Connects the table of a shaking incubator to the crank pin that swings it on a 25 mm circle. The table itself doesn't rotate. Depths are in mm below the table's underside, on the pin's axis.
- Table: 6.35 thick aluminium, with four countersunk holes for M6 on a 60 circle and none in the middle. It is taken off for cleaning.
- Bearings: two of 20 × 42 × 12, stacked from 4 to 28 deep.
- Pin: 20 diameter, ending 1 below the table, with a 24 circlip just above the bearings.
- Counterweight: sweeps past underneath, its top at 35.8.
- Side load: 17 kg on a 12.5 radius at 400 rpm, so 372 N, turning round once per orbit.
- Weight: 167 N downward.
- Surroundings: 65 °C, splashes, detergent, 70% ethanol.
- Make 600 a year.

Everything here is round about one axis, so the hub is turned. Aluminium 6061 keeps the swinging mass low, and anodising protects it from cleaning liquids.

The bore is open at the bottom and ends under a 4 mm lip at the top. The table's weight passes through that lip onto the upper bearing, and a circlip groove below holds both bearings when the table is lifted. The lip's 36 mm opening leaves room for the pin's circlip.

The 372 N travels round the outer rings, which would creep in a loose seat. I therefore bore 41.98 mm for the 42 mm bearings. That 0.02 mm of grip lasts only while the hub is cool: from 20 to 65 °C the aluminium bore outgrows the steel rings by 42 × 45 × 0.000012 = 0.023 mm. So the outer rings are also fixed in the bore with retaining compound.

The outside is 76 mm. Round the M6 threads that leaves 5 mm to the outside and 6 mm to the bore. The threads are 13 mm deep, because they are in aluminium and are used at each cleaning. The hub is 33.5 mm high and clears the counterweight by 2.3 mm.

The model, in build123d:

```python
"""Table hub, upright on the pin's axis. The table's underside is at z = 97, so a depth below it is 97 - z."""

from build123d import *

CORE_HOLE = {4: 3.3, 5: 4.2, 6: 5, 8: 6.8, 10: 8.5}
TAPS = {4: 13, 5: 13, 6: 13, 8: 20}  # depth of blind threads
FIT = 0.01
HUB_BEARING = (20, 42, 12)
HUB_SEAT = HUB_BEARING[1] / 2 - FIT
HUB_BEARING_ZS = (69, 81)
TABLE_H = 97
BARREL_PCD = 68
HUB_PCD = 60
BARREL_SCREWS, TABLE_SCREWS = ([tuple(place.position)[:2] for place in PolarLocations(pcd / 2, 4, 45)] for pcd in (BARREL_PCD, HUB_PCD))
PIN_GROOVE = (19, HUB_BEARING_ZS[1] + HUB_BEARING[2], 1.3)  # circlip to DIN 471
HUB_OUT = [(38, 63.5, 0.5), (38, TABLE_H, 0.5)]
HUB_IN = [(HUB_SEAT, 63.5, 0.5), (HUB_SEAT, PIN_GROOVE[1]), (18, PIN_GROOVE[1]), (18, TABLE_H)]
HUB_GROOVE = (44.5, HUB_BEARING_ZS[0] - 1.85, 1.85)


def outline(outer, bore=None):
    """The closed half section of a turned piece."""
    bore = bore or [(0, outer[0][1]), (0, outer[-1][1])]
    ring = [*outer, *([(0, outer[-1][1])] if bore[-1][1] != outer[-1][1] else []), *bore[::-1], *([(0, outer[0][1])] if bore[0][1] != outer[0][1] else [])]
    corners = []
    for before, (r, z, *cut), after in zip([ring[-1], *ring], ring, [*ring[1:], ring[0]]):
        ways = [Vector(p[0] - r, p[1] - z).normalized() * cut[0] for p in (before, after)] if cut else [Vector()]
        corners += [(r + way.X, z + way.Y) for way in ways]
    return corners


def turned(outer, bore=None):
    with BuildPart() as piece:
        with BuildSketch(Plane.XZ):
            with BuildLine():
                Polyline(*outline(outer, bore), close=True)
            make_face()
        revolve(axis=Axis.Z)
    return piece.part


def ring(outer, bore, length, start=0):
    return turned([(outer / 2, start), (outer / 2, start + length)], [(bore / 2, start), (bore / 2, start + length)])


def tapped(d):
    """A blind thread under the origin, with its deeper core hole."""
    core, depth = CORE_HOLE[d] / 2, TAPS[d]
    end = -depth - d / 2
    return turned([(0.01, end - 0.6 * core), (core, end), (core, -depth), (d / 2, -depth), (d / 2, 0)])


with BuildPart() as hub:
    add(turned(HUB_OUT, HUB_IN))
    add(ring(HUB_GROOVE[0], 40, HUB_GROOVE[2], HUB_GROOVE[1]), mode=Mode.SUBTRACT)
    with Locations(*[(x, y, TABLE_H) for x, y in TABLE_SCREWS]):
        add(tapped(6), mode=Mode.SUBTRACT)

result = hub.part
```
